Moving cables at a robot's foot need a removable guard in two halves. This is the rear one, from 0° to 180° about the turning axis; 90° is straight back. Heights are from the floor.

- Below: a ledge at 114 mm and a kerb inside the guard, of 441.6 mm radius there and 437.6 mm at 194 mm.
- Above: a turning skirt, its underside at 541 mm, between radii of 435 and 455 mm. The guard must slide out backwards beneath it.
- Inside: cables and clamps sweep to 410 mm radius.
- At 90°: a connector wall 300 mm wide and 320 mm high stands through the guard.
- Threads: M8 at 2°, 64°, 116° and 178°, 130 mm high; M6 in joining straps at 2° and 178°, 445 and 485 mm high.
- Splashing water may enter, but should mostly run off outside. No load but knocks.
- 400 a year.

A guard that only takes knocks can be 2 mm DC01 sheet, laser-cut with all its openings and then rolled. No press tool is needed at 400 a year.

The kerb leans inward, so the half is a cone that carries on its slope: 444 mm outside radius at the ledge, 423 mm at the top. Flat, it is a strip curved to about 9 m radius. The upper edge stands at 539 mm, 2 mm under the skirt, so the half slides out. It also lies 12 mm inside the skirt's edge, and drips fall outside. The cables keep 11 mm of room there.

A notch of 21° to each side of the rear, up to 323 mm, clears the connector wall by 3 mm above and 5 to 9 mm at the sides. Each end stops 0.1° short of the seam. The holes are 10 and 7.6 mm, 1 mm over normal clearance, to absorb the error of rolling.

The model, in FreeCAD:

```python
"""Rear drum half, from the seam at 0 degrees to the one at 180."""

import math
import FreeCAD as App
import Part
from FreeCAD import Vector

CLEAR = {3: 3.4, 4: 4.5, 5: 5.5, 6: 6.6, 8: 9, 10: 11, 12: 13.5, 16: 17.5, 24: 26}
DRUM_Z, DRUM_R, DRUM_SHEET = (114, 539), (444, 423), 2
DRUM_SCREW_Z = 130
SEAM_GAP = 0.1
STRAP_ANGLE = 4
STRAP_Z = 465
TOWER_TOP = 310
PANEL_SIZE = (296, 176, 5)


def polar(r, angle):
    return r * math.cos(math.radians(angle)), r * math.sin(math.radians(angle))


def turn(points, start, angle):
    """Revolves a half section (r, z) about the z axis, from the start angle."""
    section = Part.Face(Part.makePolygon([Vector(r, 0, z) for r, z in points + points[:1]]))
    section.rotate(Vector(0, 0, 0), Vector(0, 0, 1), start)
    return section.revolve(Vector(0, 0, 0), Vector(0, 0, 1), angle)


def bore(d, z0, z1, origin, normal):
    return Part.makeCylinder(d / 2, z1 - z0, origin + normal * z0, normal)


def drum_radius(z):
    """The drum's outside at a height."""
    return DRUM_R[0] + (DRUM_R[1] - DRUM_R[0]) * (z - DRUM_Z[0]) / (DRUM_Z[1] - DRUM_Z[0])


DRUM_LEAN = math.atan2(DRUM_R[0] - DRUM_R[1], DRUM_Z[1] - DRUM_Z[0])


def on_drum(angle, z):
    return Vector(*polar(drum_radius(z), angle), z), Vector(*polar(math.cos(DRUM_LEAN), angle), math.sin(DRUM_LEAN))


SEAM_SCREW_ANGLES = [seam + side * (90 - STRAP_ANGLE / 2) + 90 for seam in (0, 180) for side in (-1, 1)]
DRUM_SCREWS = [(a, DRUM_SCREW_Z) for a in sorted([*SEAM_SCREW_ANGLES, 64, 116, 270])]
STRAP_SCREWS = [(a, STRAP_Z + dz) for a in SEAM_SCREW_ANGLES for dz in (-20, 20)]
NOTCH_ANGLE, NOTCH_TOP = 21, TOWER_TOP + 2 * PANEL_SIZE[2] + 3  # for the connector wall


def drum_holes(start):
    return [(CLEAR[d] + 1, angle, z) for d, screws in ((8, DRUM_SCREWS), (6, STRAP_SCREWS)) for angle, z in screws if 0 < angle - start < 180]


start = 0

drum = turn([(DRUM_R[0] - DRUM_SHEET, DRUM_Z[0]), (DRUM_R[0], DRUM_Z[0]), (DRUM_R[1], DRUM_Z[1]), (DRUM_R[1] - DRUM_SHEET, DRUM_Z[1])], start + SEAM_GAP, 180 - 2 * SEAM_GAP)
drum = drum.cut(turn([(400, 100), (460, 100), (460, NOTCH_TOP), (400, NOTCH_TOP)], 90 - NOTCH_ANGLE, 2 * NOTCH_ANGLE))
for d, angle, z in drum_holes(start):
    drum = drum.cut(bore(d, -5, 2, *on_drum(angle, z)))

result = drum
Part.show(result)
```
